A battery of about 80 kg is lifted by two people, each with one fold-out grip in a recess in its side, and this part is that grip (4,000 a year, indoors, bare hands). It turns on a 3.9 mm ground pin that crosses a recess mouth 82 mm wide and 32 high, 12.3 mm above the mouth's middle and 4.4 mm behind its rim; folded, it must lie within the mouth on two corner seats 3.4 mm behind the pin's axis, and opened by a little over 90 degrees it stops against the mouth's upper edge, 3.7 mm above the pin. A return spring sits between its sides and hooks in with 1 mm wire, parallel to the pin and 10 mm from it. Open, it carries 400 N upward at the fingers, which need all the room that the mouth allows.

The mouth limits the reach, so I run the grip to 27.7 mm from the pin, 0.6 mm short of the lower edge. At 80 mm wide with 4 mm arms, it leaves 72 mm for the fingers, and about 18 mm between grip and rim when open.

The stop lies only 4.4 mm from the pin, so each arm works as a lever there. Half of 400 N at 20.8 mm gives 4.2 N m, or about 150 MPa in a section 4 x 6.8 mm. The pin pushes back with about 1.9 kN, shared by two round eyes of 3.4 mm radius. That radius also lets the bail lie flat on its seats.

Investment casting in 17-4PH gives eyes, arms and rounded grip in one piece, with no weld in the load path. It is hardened and polished, and the 4 mm eyes are reamed. The corners have 2 mm radii and the edges 1 mm for the hand. A 1.5 mm hole in one arm takes the spring's hook.

The model, in OpenSCAD:

```openscad
// Handle bail.

$fn = 96;
eps = 0.01;

DISH_MOUTH = [82, 32];
GRIP_H = 5;
BAIL_W = 80;
BAIL_ARM = 4;
BAIL_R = 3.4;
PIN_D = 4;
PIN_Y = 12.3;
BAIL_REACH = PIN_Y + DISH_MOUTH[1] / 2 - 0.6;
COIL_REACH = 10;
HOOK_HOLE = 1.5;
CORNER_R = 2;
EDGE_R = 1;
EDGE_STEPS = 16;


// A round corner post with rounded rims.
module corner() {
    rotate_extrude()
        intersection() {
            offset(r = EDGE_R)
                square([2 * (CORNER_R - EDGE_R), 2 * (BAIL_R - EDGE_R)], center = true);
            translate([0, -BAIL_R - 1])
                square([CORNER_R + 1, 2 * BAIL_R + 2]);
        }
}

// The space between the arms, widened by grow.
module opening(grow = 0) {
    w = BAIL_W - 2 * BAIL_ARM - 2 * CORNER_R;
    low = -BAIL_REACH + GRIP_H + CORNER_R;
    offset(r = CORNER_R + grow)
        translate([-w / 2, low])
            square([w, 2 * BAIL_R - low]);
}

// One level of the opening's rounded rim, a degrees along the arc.
module rim(a) {
    translate([0, 0, BAIL_R - EDGE_R + EDGE_R * sin(a)])
        linear_extrude(eps)
            opening(EDGE_R * (1 - cos(a)));
}

module opening_cutter() {
    linear_extrude(2 * (BAIL_R - EDGE_R) + eps, center = true)
        opening();
    for (m = [0, 1])
        mirror([0, 0, m])
            for (i = [0 : EDGE_STEPS - 1])
                hull() {
                    rim(90 * i / EDGE_STEPS);
                    rim(90 * (i + 1) / EDGE_STEPS);
                }
}

// Origin: on the pin. Swung out, its arms meet the dish's upper edge.
module bail_casting() {
    difference() {
        hull()
            for (x = [-1, 1], y = [-BAIL_REACH + CORNER_R, BAIL_R + 1])
                translate([x * (BAIL_W / 2 - CORNER_R), y, 0])
                    corner();
        opening_cutter();
        // round eyes
        rotate([90, 0, 90])
            linear_extrude(2 * BAIL_W, center = true)
                difference() {
                    translate([0, -1.5 * BAIL_R])
                        square([2 * BAIL_R, 3 * BAIL_R]);
                    circle(BAIL_R);
                }
    }
}


difference() {
    bail_casting();
    rotate([0, 90, 0])
        cylinder(d = PIN_D, h = BAIL_W + 2, center = true);
    // takes the spring's hook
    translate([-BAIL_W / 2 - eps, -COIL_REACH, 0])
        rotate([0, 90, 0])
            cylinder(d = HOOK_HOLE, h = BAIL_ARM + 1 + eps);
}
```
